- What it does: closes the open underside of a drone's rear arm and keeps three motor wires in.
- Datum: the arm's lower rim is z = 0, the hinge is x = 0, the beam's middle is y = 0; mm.
- The arm is a channel in glass-filled nylon, 10 wide outside and 7 inside. It is open from a slanted end at the hinge, through (6.2, -3.5) and (2.8, 3.5) with corners of radius 1, to the motor pod. From x = 90.5 its +y side flares toward the pod, and reaches y = 7.2 at x = 94.3.
- From x = 94.5 another cover takes over, which must come off without this one.
- The wires form a bundle 2.4 wide, about 5 above the rim.
- Rotor: up to 4.9 N of lift at (108.5, 3), and 0.068 N m of torque about the vertical.
- It is never opened after assembly.
- Outdoors, dry, 0 to 40 °C. 300,000 a year.

An open channel twists easily, and the rotor pulls 3 mm beside the beam's middle. A lid that is joined along both edges turns the channel into a closed box, which is far stiffer. It never has to open, so I weld it. That calls for the arm's own material, PA6 with 30% glass.

It is a moulded strip, 1.2 mm thick and about 90 mm long, with the outline of the beam and its flare, and an end at the hinge that follows the opening's, through (7.1, -5), (3.7, 2.1) and (4, 5). That leaves a slit of at most 0.35 mm. A straight end through (7.4, -5) and (4, 5) would leave 0.7 to 1.4 mm, through which a slack wire, 1.1 mm thick, could slip out. Its edges lean in by 8 degrees toward the outside. Two lips stand on it, 0.8 mm high. They locate the strip and melt into the channel's walls as a shear joint. The lower 0.5 mm of each lip is 1.3 mm wide and stands 0.4 mm out over its wall, because a lip with its face on the wall would have nothing to melt. The upper 0.3 mm is 0.8 mm wide and stands 0.1 mm in, so that it slips in between the walls before the weld; their draft takes about 0.03 mm of that play. The weld then sinks the strip by 0.5 mm, onto the rim.

It stops at x = 94.3, so the next cover has 0.2 mm of gap and comes off alone.

CAD program (FreeCAD, mm):

```python
"""Rear lid left."""

import FreeCAD as App
import Part
from FreeCAD import Vector
from math import cos, radians, sin, tan

WALL, PLAY = 1.2, 0.2
SIDES = (1, -1)
ARM_WIDE = 10
ARM_WALL = 1.5
POD_D = 25.5
POD_BLEND = 18.5  # from the motor's axis
REAR_POD = (108.5, 3)
POD_SEAM = 14


def polar(r, angle, centre=(0, 0)):
    return centre[0] + r * cos(radians(angle)), centre[1] + r * sin(radians(angle))


def rim(points, z=0, inset=0):
    """The corners of a counter-clockwise outline at height z, moved inward by inset."""
    corners = [Vector(x, y, z) for x, y in points]
    moved = []
    for k, p in enumerate(corners):
        a = (p - corners[k - 1]).normalize()
        b = (corners[(k + 1) % len(corners)] - p).normalize()
        inward = Vector(0, 0, 1).cross(a + b).normalize()
        moved.append(p + inward * (inset / cos(a.getAngle(b) / 2)))
    return moved


def prism(points, z0, z1, draft):
    """An outline drawn from z0 to z1, narrowing by the draft."""
    low, high = rim(points, z0), rim(points, z1, abs(z1 - z0) * tan(radians(draft)))
    outlines = [low, high]
    outlines += [[low[k - 1], low[k], high[k], high[k - 1]] for k in range(len(low))]
    faces = [Part.Face(Part.makePolygon(o + o[:1])) for o in outlines]
    return Part.makeSolid(Part.Shell(faces))


def slab(x0, x1, y0, y1, z0, z1):
    return Part.makeBox(x1 - x0, abs(y1 - y0), z1 - z0, Vector(x0, min(y0, y1), z0))


def pod_blend(at, beam_y, z0, z1, draft):
    """The blend of the round motor seat into the beam."""
    start = at[0] - POD_BLEND
    blend = [
        (start, beam_y + ARM_WIDE / 2 - 0.3),
        (start, beam_y - ARM_WIDE / 2 + 0.3),
        (at[0] - 6, beam_y - ARM_WIDE / 2 + 0.3),
        polar(POD_D / 2 - 0.4, 150, at),
    ]
    return prism(blend, z0, z1, draft)


def lid_lips(x0, x1, y, z):
    # Two low lips, drawn as moulded: their tops slip in between the channel's walls, and their roots melt into them as the shear joint of the weld
    inner = ARM_WIDE / 2 - ARM_WALL
    return [
        slab(x0, x1, y + side * (inner + out), y + side * (inner - 0.9), z + low, z + high)
        for side in SIDES
        for out, low, high in ((0.4, 0, 0.5), (-0.1, 0.5, 0.8))
    ]


def rear_floor():
    x, half = REAR_POD[0], ARM_WIDE / 2
    beam = prism([(7.1, -half), (x - 2, -half), (x - 2, half), (4, half), (3.7, 2.1)], 0, -WALL, draft=8)
    return beam.fuse(pod_blend(REAR_POD, 0, 0, -WALL, draft=8)).removeSplitter()


def make_rear_lid_left():
    # The lid ends at the seam, short of the round motor seat
    seam = REAR_POD[0] - POD_SEAM - PLAY
    part = rear_floor().cut(Part.makeBox(30, 60, 10, Vector(seam, -30, -5)))
    return part.multiFuse(lid_lips(12, REAR_POD[0] - 20, 0, 0)).removeSplitter()


result = make_rear_lid_left()
Part.show(result)
```
